The lid of a drone battery has a latch tongue cut out of it, which leaves slits open to the lithium cells. Close the cells' room under that tongue for good, so that no coin or key gets in. 20,000 a year.

Datum: the lid's underside, y from the pack's front, x from the middle. Lid and case are flame-retardant PC-ABS. The slits reach x = ±9.5 and run from y = 38 to the rear end at 92. The thumb pushes the tongue down, by 3.9 mm at the rear and nothing at y = 38. Ribs under the lid stand at x = ±10.95, from y = 38 to 86, and can locate the part. The case's rear wall has a notch 21.8 wide and 5.35 deep for it.

The cells' top lies at z = -9.5, up to y = 89.5. The 40 mm stack must be free to swell by a tenth.

The tongue needs depth only at the rear, and the cells need room to swell, so the floor slopes. Its underside falls from 1.7 mm below the lid at the front to 5.3 mm at the rear. Over the cells' rear end 4.4 mm stay free, a little more than the tenth asked for. Inside, the floor lies just below the pressed tongue.

The tray is injection moulded in the same flame-retardant PC-ABS as the lid, so the two can be welded. Its flat rim is the weld face, and the closed joint keeps objects out without screws near the cells.

It is 21.8 mm wide, which fits between the lid's ribs and fills the notch in the case. Walls of 1.2 mm leave 19.4 mm inside, just clear of the slits. The rear is open, where the tongue ends. With the mould parted at the rim, nothing needs a slide.

The model, in build123d:

```python
"""Latch tray."""

import math
from build123d import *

WALL = 1.2  # shells and covers
DRAFT = 0.7
ADD = Mode.ADD
CUT = Mode.SUBTRACT
BATTERY_L = 92
LATCH_ROOT = 38
TRAY_HALF, TRAY_DEEP = 10.9, (1.7, 5.3)  # it shuts the cells' room under the latch


def outline(points, r=0):
    """A polygon; a third number on a point, or r on all, rounds the corner."""
    flat = [p[:2] for p in points]
    if sum(a[0] * b[1] - b[0] * a[1] for a, b in zip(flat, flat[1:] + flat[:1])) < 0:
        flat.reverse()
    with BuildSketch() as s:
        Polygon(*flat, align=None)
        for p in points:
            if radius := (p[2] if len(p) > 2 else r):
                fillet(s.vertices().sort_by_distance((p[0], p[1], 0))[0], radius)
    return s.sketch


def rect(x0, x1, y0, y1, r=0):
    return outline([(x0, y0), (x1, y0), (x1, y1), (x0, y1)], r)


def prism(sketch, z0, z1, slope=DRAFT, at=Plane.XY, mode=ADD):
    """Extrudes a sketch from z0 to z1, drafted so that it narrows on the way."""
    way = at.z_dir * math.copysign(1, z1 - z0)
    solid = Solid.extrude(at.offset(z0) * sketch.faces()[0], way * abs(z1 - z0))
    if slope:
        sides = [f for f in solid.faces() if abs(f.normal_at().dot(way)) < 0.5]
        solid = solid.draft(sides, Plane(at.offset(z0).origin, z_dir=way), slope)
    add(solid, mode=mode)


def facet_plane(points, inside, side=1):
    """The plane through three points, facing away from a point inside."""
    a, b, c = (Vector(side * x, y, z) for x, y, z in points)
    normal = (b - a).cross(c - a).normalized()
    return Plane(a, z_dir=normal if normal.dot(a - Vector(inside)) > 0 else -normal)


def tray_floor(wall=0.0):
    """The plane of the tray's underside, or with a wall that of its floor."""
    front, back = TRAY_DEEP
    return facet_plane([(0, LATCH_ROOT - 2, -front), (5, LATCH_ROOT - 2, -front), (0, BATTERY_L, -back)], (0, 60, 5)).offset(-wall)


def tray_room():
    with BuildPart() as room:
        prism(rect(WALL - TRAY_HALF, TRAY_HALF - WALL, LATCH_ROOT - 2 + WALL, BATTERY_L + 1), 0, -8)
        split(bisect_by=tray_floor(WALL), keep=Keep.BOTTOM)
    return room.part


with BuildPart() as tray:
    prism(rect(-TRAY_HALF, TRAY_HALF, LATCH_ROOT - 2, BATTERY_L - 0.1), 0, -8)
    split(bisect_by=tray_floor(), keep=Keep.BOTTOM)
    add(tray_room(), mode=CUT)

result = tray.part
```
